We need the upright that carries one side of a welding positioner's lifting arm. Measure from the top of the base rail at its rear end. The arm's hinge axis lies 195 mm forward and 615 up; its bronze bush, 90 mm outside, is pressed into your part. At worst the hinge pulls with 71 kN, rearward and 40 degrees upward.

Your part is welded on the rail, which is 110 mm wide. An 8 mm rear wall, 555 high, is welded to its inner face, 16 mm from the rail's end. A sheet cover lies on its front edge: the cover starts on the rail 870 mm forward, leans back at 55 degrees to the rail and is 462 long, with M6 screws 35 and 430 mm up.

The crane also picks up the rear of the 1.8 t machine here. Indoors, weld spatter. 120 a year.

The outline follows from the hinge, the rail and the cover, so I laser-cut it from 25 mm S355 plate. The bush's seat is bored only after the base is welded, in line with its partner, because welding would pull two finished bores apart.

Above the 90 mm bore I leave 45 mm of steel. If the whole 71 kN went straight up, the two shear planes would see 71,000 / (2 × 45 × 25) = 32 MPa. The foot is 862 mm long. The horizontal 54 kN at 615 mm height makes 33 kN m, which is only 11 MPa in bending at the plate's foot.

The front edge is straight for the cover's 462 mm, then runs in an arc to the top. At 25 mm thick it takes the M6 threads directly, 14 deep, so the cover needs no brackets. A 45 mm eye in the upper rear corner takes a shackle, with at least 29 mm of steel round it.

CAD program (CadQuery, mm):

```python
"""Cheek. x runs forward from the rail's rear end, y up from the floor, which lies 85 below the rail's top; z runs through the plate."""

import math
import cadquery as cq

HINGE = (195, 700)  # lift axis, x and y
LEAD_IN = 1
PITCH = {4: 0.7, 5: 0.8, 6: 1, 8: 1.25, 10: 1.5, 12: 1.75, 16: 2}
BEAM_H = 70
PAD_T = 15
DECK = PAD_T + BEAM_H  # top of the rails
CHEEK_T = 25
CHEEK_REAR, CHEEK_TOP, CHEEK_R = 8, 790, 35
CHEEK_BROW, CHEEK_BULGE, CHEEK_TOE = 268, (445, 640), 870
CHEEK_EYE, CHEEK_EYE_D = (62, 738), 45  # lifting hole
COVER_SLOPE, COVER_H = 55, 462  # the front cover lies on the cheeks' straight edges
COVER_SCREWS = (35, 430)  # up the slope
EDGE_TAP = 14  # depth of the blind M6 threads for the front cover
HINGE_BUSH_D = 90


def polar(radius, angle):
    return (radius * math.cos(math.radians(angle)), radius * math.sin(math.radians(angle)))


def bore_cutter(d, length):
    """A through bore from z = 0 to length, with a lead-in at both mouths."""
    r = d / 2
    return (
        cq.Workplane("XZ")
        .polyline([(0, 0), (r + LEAD_IN, 0), (r, LEAD_IN), (r, length - LEAD_IN), (r + LEAD_IN, length), (0, length)])
        .close()
        .revolve(360, (0, 0, 0), (0, 1, 0))
    )


def tap_cutter(d, deep):
    """A blind tapped hole down from z = 0, drilled three pitches further."""
    thread = cq.Workplane("XY").circle(d / 2).extrude(-deep)
    drill = cq.Workplane("XY").circle(round(d - PITCH[d], 1) / 2).extrude(-(deep + 3 * PITCH[d]))
    return thread.union(drill)


def on_slope(up):
    """The point on the cheek's straight front edge, so far up from its toe."""
    back, rise = polar(up, COVER_SLOPE)
    return (CHEEK_TOE - back, DECK + rise)


SLOPE_NORMAL = polar(1, 90 - COVER_SLOPE)

cheek = (
    cq.Workplane("XY")
    .moveTo(CHEEK_BROW, CHEEK_TOP)
    .lineTo(CHEEK_REAR, CHEEK_TOP)
    .lineTo(CHEEK_REAR, DECK)
    .lineTo(*on_slope(0))
    .lineTo(*on_slope(COVER_H))
    .threePointArc(CHEEK_BULGE, (CHEEK_BROW, CHEEK_TOP))
    .close()
    .extrude(CHEEK_T)
    .edges("|Z")
    .edges(">Y")
    .fillet(CHEEK_R)
)
cheek = cheek.cut(cq.Workplane("XY").center(*CHEEK_EYE).circle(CHEEK_EYE_D / 2).extrude(CHEEK_T))
cheek = cheek.cut(bore_cutter(HINGE_BUSH_D, CHEEK_T).translate((*HINGE, 0)))

for up in COVER_SCREWS:
    seat = cq.Plane(origin=(*on_slope(up), CHEEK_T / 2), xDir=(0, 0, 1), normal=(*SLOPE_NORMAL, 0))
    cheek = cheek.cut(cq.Workplane(obj=tap_cutter(6, EDGE_TAP).val().moved(cq.Location(seat))))

result = cheek
```
